The dust collector behind our blast cabinet is an upright steel drum, 250 mm in outside diameter with a 1 mm wall. Its lower end is open, 1,030 mm above the floor. I want a funnel under it that gathers at least 3 litres of dust and leads it to an outlet.

A hinged flap shuts the outlet from below with a round foam pad, 88 mm in diameter and centred on the drum's axis. The flap's 36 mm wide hinge and its toggle latch go on opposite flanks of the funnel. The latch needs 75 mm of straight flank, measured up from the lower edge.

Fine dust clings, so the walls must be clearly steeper than the 40° on which loose grit slides. Full, the dust weighs about 5.4 kg, or 53 N. The drum is under suction, and no dust may leak into the room. The cabinet's rear wall is 12 mm from the drum's side. We'll make 3,000 a year.

Dust rests against this part all the time, so I want no seam and no holes in it. Spinning forms it in one piece from a 1 mm disc of soft DC01 steel, over a former that costs far less than a set of drawing tools. Hinge and latch are spot-welded on, since rivets would need holes.

The wall slopes 60° from level. It narrows from 252 mm outside to 100 mm over a height of 132 mm and holds about 3.3 litres. The flank is some 150 mm long, twice what the latch needs.

At the top, a short cylinder slips 12 mm over the outside of the drum and is welded there. Dust running down the drum's wall then drops off its edge into the wider cone and meets no ledge.

At the bottom, the sheet turns inward to a flat ring with a 70 mm mouth. The 88 mm pad covers 9 mm of this ring all round. Inside bend radii are 3 mm.

The part in OpenSCAD (millimetres):

```openscad
// Collector cone. Dust lies in it, so it has no holes: hinge and latch are spot-welded on.
// z = 0 is the underside of the ring round the mouth; the drum's lower end is at z = 134.6.
// CONE_KNEE and CONE_Z are heights from the drum's upper rim, COLLECTOR_LENGTH above its lower end.

$fn = 240;

COLLECTOR_R = 125;
COLLECTOR_SHEET = 1;
COLLECTOR_LENGTH = 400;
CONE_SLOPE = 60;
CONE_R = 50;
CONE_MOUTH = 70;
CONE_LAP = 12;
SPUN_R = 3;  // inside radius of the bends

CONE_KNEE = -COLLECTOR_LENGTH - 3;
CONE_Z = CONE_KNEE - (COLLECTOR_R + COLLECTOR_SHEET - CONE_R) * tan(CONE_SLOPE);
CONE_TOP = CONE_LAP - COLLECTOR_LENGTH - CONE_Z;

// The outside of the cone, filled to the axis and run on past the rim.
module outside() {
    run_on = 10;
    polygon([
        [0, 0],
        [CONE_R, 0],
        [COLLECTOR_R + COLLECTOR_SHEET, CONE_KNEE - CONE_Z],
        [COLLECTOR_R + COLLECTOR_SHEET, CONE_TOP + run_on],
        [0, CONE_TOP + run_on]
    ]);
}

// The section of the folded sheet, from the mouth to the rim.
module strip(sheet, radius) {
    intersection() {
        difference() {
            offset(r = radius + sheet) offset(delta = -radius - sheet) outside();
            offset(r = radius) offset(delta = -radius - sheet) outside();
        }
        translate([CONE_MOUTH / 2, -1])
            square([COLLECTOR_R, CONE_TOP + 1]);
    }
}

module cone() {
    rotate_extrude()
        strip(COLLECTOR_SHEET, SPUN_R);
}

cone();
```
